A clinic cart has an upright in two stretches, a 100 mm square steel tube below and a 50 mm round one above, both with 3 mm walls. This part ends both ends of the square tube, which it closes, and the foot of the round one, and joins them to the cart's deck and cabinet floor, where holes for four M10 bolts lie at ±80 mm from the tube's axis both ways and a channel leaves 205 mm of width. The joint at the deck sees up to 320 Nm of overturning and the round tube's foot 245 Nm, indoors, and 120 pieces are needed a year.

Three joints share one bolt pattern, so I make one plate for all. It is cut from 10 mm S235, which welds readily to the tubes, and measures 200 mm square. That leaves 20 mm from each bolt's centre to the edge and stays inside the 205 mm.

The round tube's foot is the harder case, because the bolts stand 55 mm from the tube's wall. A pair of bolts pulls with 245 / 0.16 = 1,530 N. If only 100 mm of the plate's width works, the bending stress is 1,530 × 55 / (100 × 10² / 6) = 50 MPa, well below yield.

The bolt holes are 11 mm. A 30 mm hole in the middle vents the tube, which would otherwise be sealed when it is welded all round and coated. The corners have a radius of 15 mm.

CAD program (CadQuery, mm):

```python
"""Flange."""

import cadquery as cq

CLEAR = {3: 3.4, 4: 4.5, 5: 5.5, 6: 6.6, 8: 9, 10: 11, 12: 12.5}
PLATE = 10

FLANGE = 200
FLANGE_PITCH = 160
WAY_D = 30

result = (
    cq.Workplane("XY")
    .rect(FLANGE, FLANGE)
    .extrude(PLATE)
    .edges("|Z")
    .fillet(15)
    .faces(">Z")
    .workplane(origin=(0, 0, PLATE))
    .hole(WAY_D)  # vents the weldment
    .faces(">Z")
    .workplane(origin=(0, 0, PLATE))
    .rarray(FLANGE_PITCH, FLANGE_PITCH, 2, 2)
    .hole(CLEAR[10])
)
```
